Needed: the tallest upright of a desktop charging station, one each for 20,000 stations a year. A laptop of 1.5 kg, standing 320 mm tall on its short edge, leans back against it and should be supported at about half its height.

Datum is the deck's top at mid-width, which lies 65 mm above the desk. The whole station may be 250 mm high. The deck is 250 mm wide and has a groove for the foot across its full width, 6.2 mm wide and 2 mm deep. Wood screws, 2 mm thick, rise through it at x = ±30 and ±90 and enter this part by 12.3 mm. A sloped strip, 250 mm long and 13 mm high with square ends, is glued along the front of the foot; its ends must finish flush with the upright.

The leaning laptop may push the top edge backward with 4 N.

Half the laptop's height is 160 mm, so the upright stands 160.5 mm above the deck. That brings the station to 225.5 mm, under its limit of 250.

A 6 mm laminated bamboo board is strong enough. The push gives 4 x 160.5 = 642 N·mm at the foot, and 642 / 1,500 mm³ is 0.4 MPa. The joint works harder. The foot's edge bears on the deck 3 mm from the screws, so they share 214 N, about 54 N each, before the glue helps. Pilots 1.5 mm across and 13 mm deep, centred in the edge, let the slim screws in without splitting it.

The outline is cut on a CNC router. Its sides stay straight for the first 13 mm above the deck, so the strip's square ends finish flush, and then taper by 5.5 degrees. The top corners have a 7 mm radius; free edges are rounded by 1 mm.

CAD program (OpenSCAD, mm):

```openscad
// Rear divider. Its foot's underside is at z = 0, so the deck's top, the brief's datum, lies at z = 2.

$fn = 96;

BOARD = 6; // sanded to thickness within 0.1
EASE = 1; // radius on free edges
HOUSING = 2; // depth of the deck's groove
WIDTH = 250;
DIVIDERS = 4;
DIVIDER_R = 7;
TAPER = 5.5;
FIRST_H = 81; // above the deck
STEP_H = 26.5;
DIVIDER_H = [for (k = [0 : DIVIDERS - 1]) FIRST_H + STEP_H * k];
FILLET = 13; // legs of the sloped strip at the rear divider
SCREWS = 4;
SCREW_PITCH = 60;
PILOT_D = 1.5;
PILOT_DEEP = 13;
SCREW_X = [for (k = [0 : SCREWS - 1]) (k - (SCREWS - 1) / 2) * SCREW_PITCH];
eps = 0.01;

height = DIVIDER_H[3];
straight = FILLET;

knee = HOUSING + straight;
top = HOUSING + height;
run_on = 2 * DIVIDER_R; // outline below the foot, trimmed off to leave the foot's edges sharp
half = [
    [WIDTH / 2, -run_on],
    [WIDTH / 2, knee],
    [WIDTH / 2 - (top - knee) * tan(TAPER), top]
];

module outline() {
    offset(r = DIVIDER_R)
        offset(delta = -DIVIDER_R)
            polygon(concat(half, [for (i = [len(half) - 1 : -1 : 0]) [-half[i][0], half[i][1]]]));
}

// An upright board about y = 0, from a convex outline. Its free edges, all but the foot's, are rounded.
module eased_board() {
    rotate([90, 0, 0])
        hull()
            for (a = [0 : 360 / $fn : 90])
                linear_extrude(height = BOARD - 2 * EASE * (1 - sin(a)), center = true)
                    intersection() {
                        offset(delta = -EASE * (1 - cos(a)))
                            children();
                        translate([-WIDTH / 2 - 1, 0])
                            square([WIDTH + 2, top + 1]);
                    }
}

module panel() {
    difference() {
        eased_board()
            outline();
        for (x = SCREW_X)
            translate([x, 0, -eps])
                cylinder(d = PILOT_D, h = PILOT_DEEP + eps);
    }
}

panel();
```
